Between a robot joint's housing and its rotating output flange a 5 mm seam stays open, so that a spanner can reach the coupling screws. This part closes the seam afterwards.

- Along the joint's axis, from the flange's face: the flange (aluminium, 116 mm across) ends at 0, the housing begins at 5 mm.
- The housing's end has a seat of 115 mm diameter, 1.5 mm long. A rubber band stretched over that seat and over this part holds it, and pushes it lightly toward the flange.
- The screws' hexagon heads stand inside the seam and reach out to 56.0 mm from the axis.
- The flange turns against the part at up to 180°/s, dry, for the life of the arm.
- It is fitted once the screws are tight, when nothing closed can pass over the joint's ends.
- IP54 together with the band. 6,000 a year.

The part rubs dry on the aluminium flange at 3.14 rad/s × 58 mm = 0.18 m/s. PTFE does that without grease and with little drag, and it is soft enough to be sprung open by hand.

The room is thin. Screw heads reach 56.0 mm and the band's seat lies at 57.5 mm, so the wall is 0.8 mm, from 56.7 to 57.5 mm radius. The band thus runs level from housing to ring. At the flange a lip 1 mm high steps out to the flange's own 58 mm. It widens the rubbing face and gives the band an edge to push on.

The ring is 4.7 mm high, which leaves 0.3 mm to the housing, so it isn't pinched between the two and only the band presses it onto the flange.

It is turned as a closed ring, then cut through aslant with a knife for fitting. The cut has no width, and the band holds it shut.

CAD program (FreeCAD, mm):

```python
"""Large slide ring. Z is the joint's axis; the flange's face, the brief's 0, lies at z = -66, and the housing begins at z = -61.
It is scarfed with a knife to go on when the coupling is tight. The band shuts the scarf, which has no width"""

import FreeCAD as App
import Part
from FreeCAD import Vector

barrel_d, port_d, out, end = 117, 116, 69, -61
flange = 3
BAND = 1
RING_LIP, RING_WALL = 1, 0.8

foot, r = flange - out, barrel_d / 2 - BAND
slide_ring_profile = [
    (r - RING_WALL, foot),
    (port_d / 2, foot),
    (port_d / 2, foot + RING_LIP),
    (r, foot + RING_LIP),
    (r, end - 0.3),
    (r - RING_WALL, end - 0.3),
]

points = [Vector(x, 0, z) for x, z in slide_ring_profile]
half_section = Part.Face(Part.makePolygon(points + points[:1]))
ring = half_section.revolve(Vector(0, 0, 0), Vector(0, 0, 1), 360)

result = ring
Part.show(result)
```
